- A tool mount sits astride a robot's forearm, a box 80 mm wide. This part closes the mount from below and clamps it to the box. It must come off by hand.
- Datum: middle of the box's underside.
- Two M6 studs hang from the mount, 49 mm to either side, and end 21 mm below the box. Their wing nuts need 8 mm of thread.
- Hand-tight, each nut pulls with about 1.3 kN. The box's thin underside bears load only at its side walls.
- Along the arm, a cover begins 11 mm from the studs' line.
- Weather, and gloved hands.
- Two to a robot, so 40 a year.

The strap is a short beam: the studs pull at 49 mm and the box's walls push back at 40 mm. That gives 1,300 N × 9 mm = 11.7 N m across the middle.

I cut it by laser from 12 mm 6061-T6, 16 mm wide. Its section modulus is 16 × 12² / 6 = 384 mm³, so the stress is about 30 MPa and the strap stays straight on the thin box. With 12 mm of strap and 8 mm of nut, the 21 mm of stud is just enough.

The 16 mm width leaves 3 mm to the cover, which can then be opened with the strap in place. At 122 mm long with fully round ends, it surrounds both 6.6 mm holes and has no corners to catch a glove.

The part in build123d (millimetres):

```python
"""Tool strap, drawn upside down: z = 0 lies on the box's underside, and z runs down from there."""

import math
from build123d import *

CLEAR = {3: 3.4, 4: 4.5, 5: 5.5, 6: 6.6, 8: 9, 10: 11}
SADDLE_T = 12
SADDLE_HALF = 58
TIE_Z = 49
STRAP_T = 12


def outline(corners, plane=Plane.XY):
    """A polygon; a third number rounds that corner."""
    with BuildSketch(plane) as sketch:
        Polygon(*[corner[:2] for corner in corners], align=None)
        for x, y, *radius in corners:
            if radius:
                fillet(sketch.vertices().sort_by_distance((x, y, 0))[0], radius[0])
    return sketch.sketch


def chamfered(profile):
    """A turned profile (r, z), with a chamfer at each corner that has a third number."""
    points = []
    for k, (r, z, *size) in enumerate(profile):
        for other in (profile[k - 1], profile[(k + 1) % len(profile)]) if size else ():
            part = size[0] / math.dist((r, z), other[:2])
            points.append((r + (other[0] - r) * part, z + (other[1] - z) * part))
        if not size:
            points.append((r, z))
    return points


def turn(profile, mode=Mode.ADD):
    revolve(outline(chamfered(profile), Plane.XZ), Axis.Z, mode=mode)


def level(z):
    return Plane.XY.offset(z)


def bore(plane, points, steps):
    """Round holes from a face; steps are (d, depth) down their sides."""
    with BuildPart() as tool:
        turn([(0, 0), *[(d / 2, -depth) for d, depth in steps], (0, -steps[-1][1])])
    with Locations(*[plane.location * Pos(x, y) for x, y in points]):
        add(tool.part, mode=Mode.SUBTRACT)


def drill(plane, points, d, depth, lead_in=0):
    bore(plane, points, [(d + 2 * lead_in, 0), *([(d, lead_in)] if lead_in else []), (d, depth)])


def slots(points, length, width, angle=0, plane=Plane.XY):
    with BuildSketch(plane) as sketch:
        with Locations(*points):
            SlotOverall(length, width, rotation=angle)
    return sketch.sketch


with BuildPart() as strap:
    extrude(slots([(0, 0)], 2 * SADDLE_HALF + 6, SADDLE_T + 4), STRAP_T)
    drill(level(STRAP_T), [(-TIE_Z, 0), (TIE_Z, 0)], CLEAR[6], STRAP_T)

result = strap.part
```
